A metal-cased inverter reports by 868 MHz radio through a small wire helix under a plastic cap on its end wall. This part is the ground at the helix's feed, and it also closes the cap's bore. Lengths run along the cap's axis from the wall's outer face.

- The feeder is a coaxial cable 1.13 mm across, coming from inside the case. Its braid must be connected to this part; its core goes on to the helix.
- The helix begins 9.1 mm outside and must not be touched.
- The cap's bore is open 15 mm inside. It is 6.9 mm wide at 10 mm inside and narrows to 6.6 mm at 5 mm outside. The part has to stay fixed in it.
- Liquid potting later fills the case and must not reach the helix.
- Service is outdoors, from -40 to 65 °C, for years.
- Quantity: 200,000 a year.

One small cup does both jobs: its wall is the ground and its closed end is the bulkhead against potting. It is 6.3 mm across and 15 mm long, with the open end toward the case, where the feeder enters.

The feeder passes a 1.2 mm hole in the 1.2 mm thick end. That is close enough round a 1.13 mm cable for solder to bridge to the braid and fill the hole. The end stands 5 mm outside the wall, 4.1 mm short of the helix.

In the tapered bore the cup has 0.14 mm of play a side at its front and 0.3 mm at its back. Glue fills this and holds the cup. A 0.4 mm chamfer leads it in.

Brass C260 forms well cold and takes solder, and the piece is tinned. It is headed from a slug: extruded backward into a cup, then pierced. With a 0.7 mm wall it weighs 1.7 g, against 4 g solid, so there is less metal to heat when soldering.

The model, in FreeCAD:

```python
"""Antenna sleeve. The ground at the helix's feed: the feeder's braid is soldered into its hole."""

import FreeCAD as App
import Part
from FreeCAD import Vector

GROUND_D, GROUND_WALL, GROUND_LENGTH, GROUND_WEB, GROUND_HOLE, GROUND_TOP = 6.3, 0.7, 15, 1.2, 1.2, 5
NOOK = 0.4

bore, foot, web = GROUND_D - 2 * GROUND_WALL, GROUND_TOP - GROUND_LENGTH, GROUND_TOP - GROUND_WEB

sleeve = Part.makeCylinder(GROUND_D / 2, GROUND_LENGTH, Vector(0, 0, foot))
rim = [e for e in sleeve.Edges if abs(e.CenterOfMass.z - GROUND_TOP) < 1e-6]
sleeve = sleeve.makeChamfer(NOOK, rim)
sleeve = sleeve.cut(Part.makeCylinder(bore / 2, web - foot, Vector(0, 0, foot)))
sleeve = sleeve.cut(Part.makeCylinder(GROUND_HOLE / 2, GROUND_LENGTH, Vector(0, 0, foot)))

result = sleeve
Part.show(result)
```
